- A thin steel tube, 7.95 mm outside and 7 mm inside, turns with the output of a robot's wrist joint. This part fixes a magnetic ring to it, from which a sensor reads the joint's angle.
- Datum: the top of a small bearing's inner ring, 8 to 9.3 mm diameter. The outer ring turns at motor speed. This part pushes the inner ring down against a 7 N spring while the height is being set. The tube ends 8.9 mm above the datum, and its last 1 mm tapers to 7.45 mm.
- Sensor board: 1.3 to 2.9 mm above the datum, with an 11.4 mm hole; its sensor reaches 3.8 mm.
- Magnetic ring: bore 20 mm, outside 34 mm, 1.5 mm thick, glued on, poles down, 0.4 mm above the sensor.
- Another board's underside lies at 10.9 mm; its solder tails leave a 25 mm circle free. A fixed rubber grommet in its middle, 12 mm across, hangs down to 9.9 mm.
- The height must be adjustable at assembly and then stay.
- 4,500 a year.

The reading gap is only 0.4 mm and the parts below it stack up tolerances, so the hub slides on the tube until a feeler gauge fits. Two M2 set screws, 90° apart, then hold it. It is turned from 6061-T6 and tapped in a jig; the load is only a light spring.

A sleeve 10.4 mm across reaches down through the board's hole with 0.5 mm to spare all round. Its end is chamfered to 9.2 mm, so it presses on the bearing's inner ring and stays off the part that spins.

At 4.2 mm the hub steps out to a 19.95 mm pilot, 1.5 mm high, which centres the magnetic ring. Above that a 24 mm disc backs the ring and keeps it square.

The disc is 3.6 mm thick, enough for the M2 threads at mid height. It ends at 9.3 mm, 1.6 mm under the next board and 0.6 mm under its grommet, and stays inside the circle that the solder tails leave free.

The model, in CadQuery:

```python
"""Small output hub. The datum, the top of the bearing's inner ring, lies at z = 37, and z points up."""

import cadquery as cq

BOND = 0.025
NARROW_RING_INNER = 10
CARRIER_TOP = 27
TUBE_D = 8
SHAFT_END = 10  # above the carrier
RING_T, READER_T, READ_GAP = 1.5, 0.9, 0.4
OUTPUT_HUB = dict(r=12, t=3.6, sleeve=1.2, m=2, screws=(165, 255))
LOWER_POST, BOARD_T = 11, 1.6
SHIM_T = 0.3  # DIN 988, under the lower posts; chosen from 0.1 to 0.5 to set the motor encoder's reading gap

shaft_end = CARRIER_TOP + SHAFT_END
encoder_z = CARRIER_TOP + SHIM_T + LOWER_POST
output_ring_z = encoder_z + BOARD_T + READER_T + READ_GAP
seat = output_ring_z + RING_T
set_z = seat + OUTPUT_HUB["t"] / 2
bore = TUBE_D / 2
pilot = NARROW_RING_INNER - BOND

sleeve = (
    cq.Workplane("XY", origin=(0, 0, shaft_end))
    .circle(bore + OUTPUT_HUB["sleeve"])
    .extrude(seat - shaft_end)
    .faces("<Z").edges().chamfer(0.6)
)
ring_pilot = (
    cq.Workplane("XY", origin=(0, 0, output_ring_z))
    .circle(pilot)
    .extrude(RING_T)
    .faces("<Z").edges().chamfer(0.3)
)
flange = (
    cq.Workplane("XY", origin=(0, 0, seat))
    .circle(OUTPUT_HUB["r"])
    .extrude(OUTPUT_HUB["t"])
    .faces(">Z").edges().chamfer(0.3)
)
tube_bore = (
    cq.Workplane("XY", origin=(0, 0, shaft_end - 1))
    .circle(bore)
    .extrude(seat + OUTPUT_HUB["t"] - shaft_end + 2)
)

piece = flange.union(ring_pilot).union(sleeve).cut(tube_bore)
piece = piece.faces("<Z").edges(cq.selectors.RadiusNthSelector(0)).chamfer(0.2)

set_screw = (
    cq.Workplane("YZ", origin=(0, 0, set_z))
    .circle(OUTPUT_HUB["m"] / 2)
    .extrude(OUTPUT_HUB["r"] + 1)
)
for angle in OUTPUT_HUB["screws"]:
    piece = piece.cut(set_screw.rotate((0, 0, 0), (0, 0, 1), angle))

result = piece
```
